Please design the wheel of a compound gear in a micro servo; its pinion is a separate steel piece. Datum: the wheel's underside, on its own axis.

It is driven at 3.33:1 by a steel pinion on an axis 5.98 mm away: 9 teeth, module 0.3, 20°, profile shift 0.7, 3.6 mm over the tips, teeth from 0.2 below the datum to 1.65 above. At stall the wheel passes on 0.19 N·m.

Its own pinion has 7 teeth of module 0.4, 25°, with roots on 2.24 mm. At its foot the teeth are turned down to stubs of 3.12 mm, 0.9 mm high. The pinion's fine bore mustn't close when the two are joined.

Another wheel turns 0.2 mm below the datum, and the output gear 1.8 mm above it. The side walls are 5.1 mm from the axis. Mass counts. We make 20,000 a year.

A ratio of 3.33 on nine teeth means 30. With a profile shift of -0.16 they suit the 5.98 mm centres, at 9.5 mm over the tips.

The face is 1.55 mm, which leaves 0.25 mm under the output gear. At stall the tooth roots bear about 390 MPa. Hard-drawn phosphor bronze yields near 480 MPa and runs well on a steel pinion, so the blank is turned from it, broached and hobbed.

The bore is 2.4 mm, with seven notches out to 3.1 mm, shaped like the pinion's teeth. The stubs carry the torque by their form: 0.19 N·m at 1.375 mm is 138 N, or about 63 MPa over seven flanks of 0.35 × 0.9 mm. The press is only 0.02 mm, so it hardly squeezes the pinion.

The wheel is hollowed to a 0.9 mm web inside 6.6 mm, which saves about 0.15 g and leaves a 0.78 mm rim under the teeth.

CAD program (CadQuery, mm):

```python
"""Top wheel."""

import math
import cadquery as cq

backlash = 0.015  # off each gear's tooth


class Gear:
    def __init__(self, module, teeth, shift, tip_d, face, pressure_angle=20, backlash=backlash):
        self.module = module
        self.teeth = teeth
        self.shift = shift
        self.tip_d = tip_d
        self.face = face
        self.pressure_angle = pressure_angle
        self.backlash = backlash


top_wheel = Gear(0.3, 30, -0.16, 9.5, 1.55)
top_pinion = Gear(0.4, 7, 0.55, 3.88, 3.8, 25)


class Hub:
    def __init__(self, bore_d, notch_d, web):
        self.bore_d = bore_d
        self.notch_d = notch_d
        self.web = web


top_hub = Hub(2.4, 3.1, 0.9)
dish_d = 6.6  # the top wheel is hollowed down to its web
stub_press = 0.02


def polar(r, angle):
    return r * math.cos(angle), r * math.sin(angle)


def root_r(gear):
    return gear.module * (gear.teeth / 2 + gear.shift - 1.25)


def half_gap(gear, r, thinning):
    """Half the angle of the gap between two involute teeth at radius r."""
    angle = math.radians(gear.pressure_angle)
    pitch_r = gear.module * gear.teeth / 2
    tooth = gear.module * (math.pi / 2 + 2 * gear.shift * math.tan(angle)) - thinning
    here = math.acos(min(1, pitch_r * math.cos(angle) / r))
    return math.pi / gear.teeth - (tooth / 2 / pitch_r + math.tan(angle) - angle - math.tan(here) + here)


def tooth_gaps(gear, height, tight=0):
    """All gaps of a gear; a tooth lies on +X."""
    root, tip, thinning = root_r(gear), gear.tip_d / 2 + 0.01, gear.backlash + tight
    start = max(root, gear.module * gear.teeth / 2 * math.cos(math.radians(gear.pressure_angle)))
    middle = (start + tip) / 2

    def edge(r, side):
        return polar(r, side * half_gap(gear, r, thinning))

    outline = cq.Workplane("XY").moveTo(*edge(root, -1))
    if start > root:
        outline = outline.lineTo(*edge(start, -1))
    outline = (
        outline.threePointArc(edge(middle, -1), edge(tip, -1))
        .threePointArc((tip, 0), edge(tip, 1))
        .threePointArc(edge(middle, 1), edge(start, 1))
    )
    if start > root:
        outline = outline.lineTo(*edge(root, 1))
    gap = outline.threePointArc((root, 0), edge(root, -1)).close().extrude(height).val()
    return (
        cq.Workplane("XY")
        .polarArray(0, 180 / gear.teeth, 360, gear.teeth)
        .eachpoint(lambda loc: gap.moved(loc), True)
    )


def notched_bore(pinion, hub, height):
    """A wheel's bore, with a tight notch for each stub of its pinion."""
    return (
        cq.Workplane("XY")
        .circle(hub.notch_d / 2)
        .extrude(height)
        .cut(tooth_gaps(pinion, height, stub_press))
        .union(cq.Workplane("XY").circle(hub.bore_d / 2).extrude(height))
    )


gear = top_wheel
pinion = top_pinion
hub = top_hub

result = (
    cq.Workplane("XY")
    .circle(gear.tip_d / 2)
    .extrude(gear.face)
    .cut(tooth_gaps(gear, gear.face))
    .cut(notched_bore(pinion, hub, gear.face))
    .faces(">Z")
    .workplane(origin=(0, 0, gear.face))
    .hole(dish_d, gear.face - hub.web)
)
```
